Where a turning camera post leaves the top of an outdoor robot, a shaft seal of 60 × 72 × 7 mm has to be held concentric with the post, and this part holds it. All heights are from the upper face of the gearbox that turns the post: the face has a ring groove 2 mm deep between 45 and 56 mm diameter, centred on the axis, and M5 threads at (±30, −32) and (0, 49) mm for button screws with 9.5 mm heads. The post is 28.8 mm thick up to 4 mm, where a cone starts that widens from 56 to 60 mm at a height of 7.5 mm, and 60 mm above that; the seal's top must be flush with the surrounding cover at 16 mm, and the cover has an 81 mm hole with a foam ring of 74.8 mm bore under it. Eighty a year are needed.

A lip seal lasts only if it runs true to its shaft, so the carrier takes its centre from the gearbox and not from the plastic cover. A ring of 55.96 mm drops 1.8 mm into the 56 mm groove. Its 48 mm bore stays clear of the groove's inner wall.

The flange is 110 mm across and 4 mm thick, enough to carry all three screw heads. Above it rises a 78 mm collar. That leaves 3 mm of wall round the 72 mm seal seat, stretches the foam ring by about 3 mm, and passes the cover's hole with 1.5 mm all round, so the cover may lie a little off centre. At 78 mm right down to the flange, it would stand only 0.11 mm off two of the screw heads, and they would ride on the radius that a turning tool leaves in the corner. So the lowest 3 mm of the collar, a little more than the height of the heads, are turned down to 77 mm. That gives the heads 0.6 mm, and a tool with a nose radius of 0.4 mm finishes the corner clear of them.

Inside, a 62 mm bore clears the post by 1 mm, and the step below it ends 1 mm under the post's shoulder.

Pilot and seal seat must agree, which makes this a turned part in 6061-T6. Three 5.5 mm holes are drilled afterwards, and paint protects it outdoors. The pilot ring, the flange's underside and the seal seat are masked first: a coat of 0.05 mm would bring the ring to 56.06 mm, too big for its groove.

The model, in build123d:

```python
"""Seal carrier. It is centred on the gearbox, and holds the post's seal flush with the top of the cover.
The gearbox's upper face, from which the text counts its heights, lies at z = 25 here."""

import math
from build123d import *

BOX_Z = (-21, 25)
BOX_MOUNTS = [(-30, -32), (30, -32), (0, 49)]
BOX_GROOVE, BOX_GROOVE_DEPTH = (45, 56), 2  # it centres the carrier of the post's seal
DRUM_TOP = 744
PAN_Z = 703
POST_D = 60
SEAL_D = 72
SEAL_W = 7
CARRIER_D = 110
CARRIER_T = 4
COLLAR_D = 78
COLLAR_FOOT_D, COLLAR_FOOT_H = 77, 3  # room for the screw heads beside the corner's radius, 0.4 at most
CLEAR = {3: 3.4, 4: 4.5, 5: 5.5, 6: 6.6}


def stepped(z, *rows, edge=0.5, bore=False):
    """The line (radius, z) of a turned piece from rows (diameter, up to z), with every outer corner chamfered."""
    k, line = -1 if bore else 1, []
    for i, (d, to) in enumerate(rows):
        rises = [(d - rows[j][0]) / 2 * k if 0 <= j < len(rows) else 9 for j in (i - 1, i + 1)]
        a, b = (min(edge, max(rise, 0)) for rise in rises)
        line += [(d / 2 - k * a, z), (d / 2, z + a), (d / 2, to - b), (d / 2 - k * b, to)]
        z = to
    return [p for p, q in zip(line, [None, *line]) if not q or math.dist(p, q) > 1e-6]


def turned(outside, inside=None):
    with BuildPart() as p:
        with BuildSketch(Plane.XZ):
            Polygon(*outside, *(inside[::-1] if inside else [(0, outside[-1][1]), (0, outside[0][1])]), align=None)
        revolve(axis=Axis.Z)
    return p.part


POST_SHOULDER = BOX_Z[1] + 4
CARRIER_TOP, CARRIER_FOOT = DRUM_TOP - PAN_Z, BOX_Z[1] - BOX_GROOVE_DEPTH + 0.2
CARRIER_OUT = stepped(CARRIER_FOOT, (BOX_GROOVE[1] - 0.04, BOX_Z[1]), (CARRIER_D, BOX_Z[1] + CARRIER_T), (COLLAR_FOOT_D, BOX_Z[1] + CARRIER_T + COLLAR_FOOT_H), (COLLAR_D, CARRIER_TOP))
CARRIER_IN = stepped(CARRIER_FOOT, (BOX_GROOVE[0] + 3, POST_SHOULDER - 1), (POST_D + 2, CARRIER_TOP - SEAL_W), (SEAL_D, CARRIER_TOP), bore=True)

with BuildPart() as p:
    add(turned(CARRIER_OUT, CARRIER_IN))
    with Locations(*BOX_MOUNTS):
        Hole(CLEAR[5] / 2, CARRIER_TOP)

result = p.part
```
